Eight battery cells with film-wrapped aluminium cases stand in a row and are squeezed together with 3 kN; this part goes between neighbours and at both ends of the row, to insulate them. Each cell's face is 174 mm wide and runs from 1 to 204 mm above the case's base plate, and four M8 tie rods pass the row at 97 mm either side of its middle, 50 and 155 mm above that plate. The case is 222 mm wide inside, but from 184 mm up, rails that hold the cells down leave only 176; nine go into each battery, 1,350 a year.

It needs to insulate, cover the whole cell face and stay put in the row. Polypropylene sheet does the first, and 1 mm is thick enough to handle without adding much length to the row. The squeeze is spread over 174 x 203 mm, so it is only 0.085 MPa.

The middle of the sheet matches the cell face. Ears on both sides widen it to 214 mm, and the four tie rods pass through 8.4 mm holes in them. The sheet therefore hangs on the rods and can't slip down or sideways, and it also keeps the rods off the cells' edges.

The ears end at 182 mm, just under the rails. Their outer corners are rounded by 8 mm.

A flat shape like this is laser-cut from sheet with no tool to pay for.

The model, in CadQuery:

```python
"""Cell separator. Sheet between the cells; its ears hang on the tie rods."""

import cadquery as cq

SIDES = (-1, 1)  # left and right of the sheet's middle
FLOOR_Z = 290
PACK_BASE_T = 10
SLIDE_T = 6
PACK_Z = FLOOR_Z + SLIDE_T
CELL_L = 174
CELL_H = 207
SEPARATOR_T = 1
CELL_Z = PACK_Z + PACK_BASE_T + SEPARATOR_T
CLAMP_W = 214
CLAMP_EAR = (28, 182)
TIE_RODS = [(s * 97, z) for s in SIDES for z in (50, 155)]
CELL_SHOULDER = CELL_Z + CELL_H - 4


def mirrored(half):
    """An outline from its half at positive first coordinates."""
    return [*half, *[(-c[0], *c[1:]) for c in reversed(half)]]


CLAMP_Z = PACK_Z + PACK_BASE_T

top = CELL_SHOULDER - CLAMP_Z
part = (
    cq.Workplane("XZ")
    .polyline(mirrored([
        (CELL_L / 2, SEPARATOR_T),
        (CELL_L / 2, CLAMP_EAR[0]),
        (CLAMP_W / 2, CLAMP_EAR[0]),
        (CLAMP_W / 2, CLAMP_EAR[1]),
        (CELL_L / 2, CLAMP_EAR[1]),
        (CELL_L / 2, top),
    ]))
    .close()
    .pushPoints(TIE_RODS)
    .circle(8.4 / 2)
    .extrude(SEPARATOR_T / 2, both=True)
)

# inner corners under the ears
under_ears = cq.selectors.BoxSelector(
    (-CELL_L / 2 - 1, -SEPARATOR_T, CLAMP_EAR[0] - 1),
    (CELL_L / 2 + 1, SEPARATOR_T, CLAMP_EAR[0] + 1),
)
part = part.edges("|Y").edges(under_ears).fillet(3)

# outer corners of the ears
part = part.edges("|Y").edges("<X or >X").fillet(8)

result = part
```
